- Light mask under the shutter chamber of a film fader. It must pass the beam and hide the open vanes that hang beside it.
- Datum: beam centre.
- Beam opening in the window below: 37 x 31 mm, corners 3 mm.
- The chamber above is open over 54 x 38 mm, in a housing 59 mm long that reaches 27 mm across on one side of the beam's centre and 33 mm on the other. Its underside has M2 threads 22 mm along and 23.5 mm across from the centre, on all four corners.
- The vanes swing to within 0.7 mm of the housing's underside.
- A window frame, 56 x 42 mm, lies 1 mm below the housing. Screw heads outside that frame have more room.
- No load but its own weight; stray reflections reach the film.
- 25 a year.

Only 1 mm is free between housing and window frame, and the vanes pass close above, so the mask must be thin and stay flat. Stainless sheet, 0.5 mm thick, leaves 0.5 mm to the frame.

It is a flat piece with no bends, laser cut, deburred by tumbling and blackened so that it throws little light back.

The outline, 59 x 54 mm, covers the whole chamber with at least 2.5 mm of overlap on the housing. The opening repeats the window's 37 x 31 mm with 3 mm corners, so the mask takes nothing from the beam.

Four 2.4 mm holes take pan-head M2 screws. Their heads hang below the plate, but 23.5 mm from the centre they pass outside the window frame.

CAD program (FreeCAD, mm):

```python
"""Aperture plate."""

import FreeCAD as App
import Part
from FreeCAD import Vector

CLEAR = {1.6: 1.8, 2: 2.4, 2.5: 2.9, 3: 3.4, 4: 4.5, 5: 5.5}
SIDES = (-1, 1)  # either side of the beam's centre
WINDOW = (37, 31, 3)  # length, width, corner radius
VALVE_L = 59
APERTURE_PLATE, APERTURE_T = (VALVE_L, 54, 2), 0.5
APERTURE_SCREWS = [(a * 22, b * 23.5) for a in SIDES for b in SIDES]  # along, across


def rounded_block(length, width, radius, height):
    """Block centred on the origin in x and y, with its upright edges rounded."""
    block = Part.makeBox(length, width, height, Vector(-length / 2, -width / 2, 0))
    upright = [e for e in block.Edges if abs(e.tangentAt(e.FirstParameter).z) > 0.9]
    return block.makeFillet(radius, upright)


def drill(shape, points, d, depth):
    """Drill holes up from z = 0 through the given depth."""
    holes = [Part.makeCylinder(d / 2, depth, Vector(x, y, 0)) for x, y in points]
    return shape.cut(holes)


plate = rounded_block(*APERTURE_PLATE, APERTURE_T)
plate = plate.cut(rounded_block(*WINDOW, APERTURE_T))
plate = drill(plate, APERTURE_SCREWS, CLEAR[2], APERTURE_T)

result = plate
Part.show(result)
```
